- Role: the rear half of the housing for an exercise bike's battery display.
- Datum: the centre of its rear face; x runs up the console, y across, z towards the rider.
- Support: that face lies on a steel plate from x −86 to 52. Four 4.2 mm screws come through it at x −45 and 41, y ±42.
- Circuit board: its underside is at z 8, on the same screws.
- Front half: meets this one at z 14, with an outline of 190 x 158 mm and 8 mm corners.
- Two AA cells in a holder, 32 x 57 mm, centred at x 72; they are changed from behind. The door is held by two 2.9 mm tapping screws at x 72, y ±34.
- Cable: comes through a 30 mm hole in the plate and enters at the datum in a bush for an 8 mm hole.
- Sweat, leaning hands; 3,000 a year.

The part is a shallow tray with many small details, so it is moulded in ABS with a 2.5 mm wall. Its sides slope by 10 degrees, which frees it from the mould easily and makes the console look thinner from the side.

Four pillars, 9 mm across, rise to z 8 and carry the board. Their 4.5 mm holes let the screws pass on into the front half, so one set of screws holds plate, housing and board.

The cells' opening is 30 x 51 mm. The holder is larger by 1 mm at each side and 3 mm at each end, and that border is where it is glued down. The opening starts at x 57, beyond the supporting plate, so the cells can be changed with the console in place.

Two 7 mm posts with 2.2 mm holes take the door's screws. The cable's 8 mm hole is in the middle.

The model, in FreeCAD:

```python
"""Console back."""

import math

import FreeCAD as App
import Part
from FreeCAD import Vector

CONSOLE_SIZE = (190, 158)
CONSOLE_SEAM = 14
CONSOLE_SCREWS = [(x, y) for x in (-45, 41) for y in (-42, 42)]
BOARD_Z = 8
CELL_X = 72
DOOR_SCREWS = [(CELL_X, y) for y in (-34, 34)]


def console_back_body(wall=0, r=8):
    """The plan swept down from the seam, narrowing on the way."""
    height = CONSOLE_SEAM - wall
    r_top = r - wall
    r_bottom = r_top - height * math.tan(math.radians(10))

    # the corner cones stand on fixed centres, two tapered blocks fill between them
    cx = CONSOLE_SIZE[0] / 2 - r
    cy = CONSOLE_SIZE[1] / 2 - r
    corners = [
        Part.makeCone(r_bottom, r_top, height, Vector(x, y, wall))
        for x in (-cx, cx)
        for y in (-cy, cy)
    ]

    along_x = Part.Face(Part.makePolygon([
        Vector(-cx, -cy - r_bottom, wall),
        Vector(-cx, cy + r_bottom, wall),
        Vector(-cx, cy + r_top, CONSOLE_SEAM),
        Vector(-cx, -cy - r_top, CONSOLE_SEAM),
        Vector(-cx, -cy - r_bottom, wall),
    ])).extrude(Vector(2 * cx, 0, 0))

    along_y = Part.Face(Part.makePolygon([
        Vector(-cx - r_bottom, -cy, wall),
        Vector(cx + r_bottom, -cy, wall),
        Vector(cx + r_top, -cy, CONSOLE_SEAM),
        Vector(-cx - r_top, -cy, CONSOLE_SEAM),
        Vector(-cx - r_bottom, -cy, wall),
    ])).extrude(Vector(0, 2 * cy, 0))

    return along_x.multiFuse([along_y] + corners).removeSplitter()


def rods(d, z0, z1, points, draft=0):
    height = z1 - z0
    if draft:
        r_end = d / 2 - height * math.tan(math.radians(draft))
        return [Part.makeCone(d / 2, r_end, height, Vector(x, y, z0)) for x, y in points]
    return [Part.makeCylinder(d / 2, height, Vector(x, y, z0)) for x, y in points]


window = Part.makeBox(30, 51, 3, Vector(CELL_X - 15, -25.5, 0))
window = window.makeFillet(0.5, [e for e in window.Edges if e.BoundBox.ZLength > 1])

result = console_back_body().cut(console_back_body(2.5))
result = result.multiFuse(
    rods(9, 1, BOARD_Z, CONSOLE_SCREWS, 1)
    + rods(7, 1, 9, DOOR_SCREWS, 1)
)
result = result.cut(
    rods(8, 0, 3, [(0, 0)])
    + rods(4.5, 0, BOARD_Z, CONSOLE_SCREWS)
    + rods(2.2, 0, 9, DOOR_SCREWS)
    + [window]
)
result = result.removeSplitter()

Part.show(result)
```
